- End wall of a classroom robot car's battery bay; it carries the power switch and the charging socket. Pupils press the switch and push in the plug daily.
- Datum: middle of the wall's lower edge, x across, z up.
- Stands between a 2 mm floor, top at z 0, and a 3 mm lid, underside at z 25.5. Both have slots 2.4 mm wide for 10 mm tabs at x ±19. Nothing may show above the lid or press on the base under the floor.
- Covers the ends of two side covers, whose outer faces are 54.8 mm apart.
- Rocker switch: snap-in, 19 × 12.7 mm body, 21 × 15 mm bezel, for a 2 mm panel; centre at x 0, z 12.
- Socket: M8 thread 5 mm long, 10 mm hexagon nut 2 mm thick; centre at x −17, z 12.
- 400 a year, used indoors.

The switch's snap wings want a 2 mm panel, so the wall is 2 mm ABS sheet, laser-cut to its outline and openings in one go.

It is 54.8 × 25.5 mm, flush with the side covers. Two 10 mm tabs at each edge hold it without screws once lid and floor close on it. They go 1.6 mm into the floor and 2.6 mm into the lid. Each end thus stops 0.4 mm short of the far face. The floor and lid take the push of finger and plug.

The switch opening is 19.2 × 12.9 mm, 0.1 mm clear of the body on each side. The socket hole is 8.4 mm. Between the two, 3.2 mm of wall remains, and the nut still turns beside the bezel. The thread passes wall and nut with 1 mm to spare.

CAD program (CadQuery, mm):

```python
"""Rear wall, drawn flat: y here is the brief's z, and the outer face lies at z 0 of the program."""

import cadquery as cq

SIDES = (-1, 1)
AXLE_Z = 34
BASE_Z = 16
BASE_T = 4
FLOOR_Z = BASE_Z + BASE_T
FLOOR_T = 2
BAY_Z, LID_Z = FLOOR_Z + FLOOR_T, 47.5
BAY_H = LID_Z - BAY_Z
LID_T = 3
WALL_T = 2
BODY_W = 54.8
TAB_X, TAB_W, TAB_PLAY = 19, 10, 0.4
SWITCH_CUTOUT, JACK_X, JACK_THREAD = (19.2, 12.9), -17, 8  # KCD1 rocker; 5.5 x 2.1 panel socket


def wall_blank():
    """An end wall with two tabs for the floor and two for the lid."""
    tabs = (
        cq.Workplane("XY")
        .pushPoints([(side * TAB_X, TAB_PLAY - FLOOR_T) for side in SIDES])
        .box(TAB_W, FLOOR_T + BAY_H + LID_T - 2 * TAB_PLAY, WALL_T, centered=(True, False, False))
    )
    return cq.Workplane("XY").box(BODY_W, BAY_H, WALL_T, centered=(True, False, False)).union(tabs)


cutouts = (
    cq.Workplane("XY", origin=(0, AXLE_Z - BAY_Z, 0))
    .rect(*SWITCH_CUTOUT)
    .moveTo(JACK_X, 0)
    .circle((JACK_THREAD + TAB_PLAY) / 2)
    .extrude(WALL_T)
)

result = wall_blank().cut(cutouts)
```
